We need the piece that closes each end of a panel-mounted switch and carries it. The two ends are mirror images. Sizes run from the shaft axis and the housing's end face.

- The panel is 78.5 mm behind the axis. M6 screws sit 25 mm above and below it, 6 mm outboard of the end face.
- M4 studs, 28 mm above and 36 mm below the axis, clamp the piece to the housing.
- The housing locates it by a rim 41.5 mm in front, pads 40.35 mm above and below, and 4.8 mm tongues in line with the studs. It ends 44.5 mm behind the axis.
- A 21.4 mm shaft neck turns through it. The lever's hub turns 3.5 mm outboard of the end face.
- A shove on the lever puts 24.7 Nm about the axis.
- It earths the studs, through the screws or a separate bolt.
- Indoors, sometimes damp; 60,000 a year.

At 60,000 a year, a bracket with one offset and a foot suits a progressive die. I chose 2.5 mm DC01, which bends easily and conducts to earth, with zinc against damp. That thickness leaves 1 mm to the turning hub.

One shape serves both ends. The studs are not evenly placed about the axis, so the slots for them start 25 mm out and run open to the edge, above and below. Turned over, the bracket still fits. The slots are 5 mm wide and also take the housing's tongues.

Behind the housing the web steps 6 mm inward. Without the step, the screw axes would lie 3.5 mm from its outer face, too close for an M6 hexagon head, which needs nearly 6 mm to turn. With it they have 9.5 mm.

The foot's slots are 7 mm wide and 0.7 mm deeper than the screw pitch needs, which takes up error in the panel's holes. The shaft hole is 21.7 mm, and an 8 mm hole takes the earth bolt.

The part in OpenSCAD (millimetres):

```openscad
// Bracket: X up, Y to the rear, Z outward. Zero is on the shaft axis in the middle of the sheet, 1.25 mm outboard of the housing's end face.

$fn = 96;

FLOAT = 0.3;
WIDTH = 153;
BRACKET_T = 2.5;
BRACKET_H = 80.5;
BRACKET_FRONT = 41.4;
BRACKET_BEND = 2;
PANEL = 78.5;
FEET = 172;
FOOT_SPAN = 160;
FOOT_ROWS = 50;
FOOT_SLOT = 7;
FOOT_EASE = 0.7;
FOOT_R = 3;
STEP_FROM = 46.5;
STEP = 6;
STUD_SLOT = 5;
STUD_SLOT_FROM = 25;
SIGHT_HOLE = 8;
SIGHT_AT = 66;
NECK_D = 21.4;
SEAT = WIDTH / 2 - BRACKET_T;

FRONT_R = 5;    // front corners
MOUTH_R = 1;    // mouth of a stud slot
SLOT_R = 2.4;   // inner end of a stud slot
eps = 0.01;

FOOT_TIP = FEET / 2 - SEAT - BRACKET_T / 2;
BRACKET_PATH = [
    [-BRACKET_FRONT, 0],
    [STEP_FROM, 0],
    [STEP_FROM + STEP, -STEP],
    [PANEL - BRACKET_T / 2, -STEP],
    [PANEL - BRACKET_T / 2, FOOT_TIP]
];

function heading(a, b) = atan2(b.y - a.y, b.x - a.x);
function along(h) = [cos(h), sin(h)];
function left(h) = [-sin(h), cos(h)];

// Line at distance d to the left of a path whose bends have radius r.
function beside(path, r, d) =
    let (n = len(path) - 1)
    [
        path[0] + d * left(heading(path[0], path[1])),
        for (i = [1 : n - 1])
            let (
                h0 = heading(path[i - 1], path[i]),
                turn = heading(path[i], path[i + 1]) - h0,
                s = sign(turn),
                centre = path[i] - r * tan(abs(turn) / 2) * along(h0) + s * r * left(h0),
                steps = ceil($fn * abs(turn) / 360)
            )
            for (k = [0 : steps])
                centre + (d - s * r) * left(h0 + turn * k / steps),
        path[n] + d * left(heading(path[n - 1], path[n]))
    ];

module both_sides() {
    children();
    mirror([1, 0]) children();
}

// Sheet whose middle follows a path of points (y, z) with inside radius r.
module bent(path, width, t, r) {
    upper = beside(path, r + t / 2, t / 2);
    lower = beside(path, r + t / 2, -t / 2);
    rotate([90, 0, 90])
        linear_extrude(width, center = true)
            polygon(concat(lower, [for (i = [len(upper) - 1 : -1 : 0]) upper[i]]));
}

// Waste outside a rounded corner towards +x +y, from the centre of its arc.
module corner(r) {
    difference() {
        square(r + eps);
        circle(r);
    }
}

module stud_slot() {
    hull() {
        for (s = [-1, 1])
            translate([STUD_SLOT_FROM + SLOT_R, s * (STUD_SLOT / 2 - SLOT_R)])
                circle(SLOT_R);
        translate([STUD_SLOT_FROM + SLOT_R, -STUD_SLOT / 2])
            square([BRACKET_H / 2 - STUD_SLOT_FROM - SLOT_R + eps, STUD_SLOT]);
    }
    for (m = [0, 1])
        mirror([0, m])
            translate([BRACKET_H / 2 - MOUTH_R, -STUD_SLOT / 2 - MOUTH_R])
                corner(MOUTH_R);
}

module plan_cuts() {
    both_sides() {
        stud_slot();
        translate([BRACKET_H / 2 - FRONT_R, FRONT_R - BRACKET_FRONT])
            mirror([0, 1]) corner(FRONT_R);
    }
    circle(d = NECK_D + FLOAT);
    translate([0, SIGHT_AT]) circle(d = SIGHT_HOLE);
}

module foot_cuts() {
    both_sides() {
        translate([BRACKET_H / 2 - FOOT_R, FOOT_TIP - FOOT_R]) corner(FOOT_R);
        hull()
            for (s = [-1, 1])
                translate([FOOT_ROWS / 2, FOOT_TIP + s * ((FEET - FOOT_SPAN) / 2 + FOOT_EASE)])
                    circle(d = FOOT_SLOT);
    }
}

difference() {
    bent(BRACKET_PATH, BRACKET_H, BRACKET_T, BRACKET_BEND);
    linear_extrude(2 * FOOT_TIP, center = true) plan_cuts();
    translate([0, PANEL + eps, 0])
        rotate([90, 0, 0])
            linear_extrude(BRACKET_T + 2 * eps) foot_cuts();
}
```
